A fold-out stabiliser leg, 60 mm square, swings 90° on an upright 30 mm pin at the side of a glass-lifting machine, and this part holds the pin's lower end; a second support holds it 77 mm higher. With the pin as datum, an upright chassis web 20 mm thick stands above this part, centred 70 mm inboard and running from 105 mm behind to 60 mm ahead, and a stop block stands on it from 30 to 55 mm inboard and 30 to 100 mm behind; the pin's head, 56 mm across, lies underneath with a hole for an M6 screw 22 mm ahead of the axis. The leg must lock both folded to the rear and swung outward by one 16 mm drop pin, its castor can load this part with 30 kN sideways, and 400 are needed a year for outdoor use.

The 30 kN lies in the part's own plane, so a flat plate suits it. I cut it from 12 mm S355 and weld it under the web. Between its chamfers the pin hole bears on 30 × 10.4 mm, or 96 MPa.

One hole locks both positions. It is 16.5 mm across and lies 39 mm outboard and 39 mm behind the hinge. The drop pin then stands 1 mm off the leg's side, whether the leg is folded or out.

The inner edge reaches 85 mm inboard, 5 mm past the web, for a weld on both sides. The rear edge runs 10 mm past the stop block for the same reason. The outer edge wraps round the two holes.

The pin holes are drilled in line after welding. An M6 thread takes the screw that keeps the pin from turning. Turned over, the same part fits the other side of the machine.

The part in build123d (millimetres):

```python
"""Lower leg lug."""

import math
from build123d import *

LEAD_IN = 0.8
PIN_D = 30
PIN_LOCK_R = 22
HOOD_OUT = 310
HINGE_X = 365
LEG_W = 60
LEG_LUG_T = 12
LOCK_HOLE = 16.5
LOCK_AT = 39
Z = Vector(0, 0, 1)
CUT = Mode.SUBTRACT


def wrap(*rounds):
    """Sketch: tangents anticlockwise round circles (u, v, radius). No radius: a sharp corner; a negative one: a hollow."""
    rounds = [(Vector(r[:2]), r[2] if len(r) > 2 else 0) for r in rounds]
    lines = []
    for (a, ra), (b, rb) in zip(rounds, rounds[1:] + rounds[:1]):
        way = (b - a).normalized().rotate(Axis.Z, -math.degrees(math.asin((rb - ra) / (b - a).length)))
        left = Z.cross(way)
        lines.append((a - left * ra, b - left * rb, way))
    edges = []
    for (start, end, way), (following, _, _) in zip(lines, lines[1:] + lines[:1]):
        edges.append(Edge.make_line(start, end))
        if (following - end).length > 1e-6:
            edges.append(Edge.make_tangent_arc(end, way, following))
    add(Face(Wire(edges)))


def holes(d, *centres):
    """Sketch: round holes."""
    with Locations(*centres):
        Circle(d / 2, mode=CUT)


def pin_holes(*centres, lock=1):
    """Sketch: holes for pins, each with the tapped hole for its lock screw above (1) or below (-1) it."""
    holes(PIN_D, *centres)
    holes(6, *[(u, v + lock * PIN_LOCK_R) for u, v in centres])


def lead_in(part, d):
    """Chamfers both mouths of the holes of that size."""
    chamfer([e for e in part.edges().filter_by(GeomType.CIRCLE) if e.is_closed and abs(2 * e.radius - d) < 1e-6], LEAD_IN)


inner = HOOD_OUT - HINGE_X - 30
with BuildPart() as p:
    with BuildSketch():
        wrap((inner, -110), (-LEG_W / 2, -110), (LOCK_AT - 3, -LOCK_AT - 3, 18), (5, 5, 40), (inner, 70))
        pin_holes((0, 0))
        holes(LOCK_HOLE, (LOCK_AT, -LOCK_AT))
    extrude(amount=LEG_LUG_T)
    lead_in(p, PIN_D)

result = p.part
```
